Needed: 200 a year, two for each self-driving robot base. The part stands lengthwise between a swivelling front castor and the base's electrics, keeps wheel and dirt away from the leads, and carries one side of the electrics tray.

Lengths are from the drive axle forward, widths from the mid-plane, heights from the ground.

- Floor plate: steel, top at 31 mm. Its castor opening comes in to 116.5 mm from the mid-plane.
- Castor wheel: sweeps a radius of 66 mm about a point 480 mm forward and 190 mm out.
- Front bulkhead: rear face at 570 mm, upper edge at 98 mm.
- Cross shaft: 30 mm thick, at 200 mm, 88 mm up.
- Tray: underside at 106 mm. Within 80 mm of the mid-plane it bends down from 567.5 mm on, with an inside radius of 7.5 mm; further out it is flat and ends at 562 mm. Loaded, it weighs 6 kg, and it is drawn out over this part.
- Room: 60 to 116 mm from the mid-plane.

A plain upright plate does both jobs: it is a fence for the castor and a rail for the tray. It is laser-cut from 3 mm S235, which welds to the steel floor and bulkhead. Half of a 6 kg tray is 30 N, so the load doesn't set the thickness.

The plate is 75 mm high and fills the space from the floor to the tray's underside without a gap. It runs from 225 mm to the bulkhead at 570 mm, and so ends 10 mm in front of the cross shaft. Its faces lie 110 and 113 mm from the mid-plane, and the castor wheel passes 11 mm away.

The upper front corner is cut off by 8 mm. The tray's bend would clear a square corner too, as it ends 30 mm nearer the mid-plane. The cut brings the plate's end down to 98 mm, level with the bulkhead's upper edge, so that nothing stands up in the tray's way.

The part in build123d (millimetres):

```python
"""Castor guard, laid flat: x runs forward from the drive axle, y up from the ground, and z through the thickness."""

import math
from build123d import *

GROUND = 25  # clear under the chassis
FLOOR_T = 6
FLOOR_TOP = GROUND + FLOOR_T
BULKHEAD_X = (-65, 60, 570)
PIVOT_X = 200
DRAWER_Z = 106
GUARD_X = PIVOT_X + 25
GUARD_T = 3


def chamfered(profile):
    """The corners of a profile; a third number at a corner is its chamfer."""
    points = []
    for k, (r, z, *size) in enumerate(profile):
        if not size:
            points.append((r, z))
            continue
        for other in (profile[k - 1], profile[(k + 1) % len(profile)]):
            step = size[0] / math.dist((r, z), other[:2])
            points.append((r + (other[0] - r) * step, z + (other[1] - z) * step))
    return points


with BuildPart() as guard:
    with BuildSketch():
        Polygon(*chamfered([(GUARD_X, FLOOR_TOP), (BULKHEAD_X[2], FLOOR_TOP), (BULKHEAD_X[2], DRAWER_Z, 8), (GUARD_X, DRAWER_Z)]), align=None)
    extrude(amount=GUARD_T)

result = guard.part
```
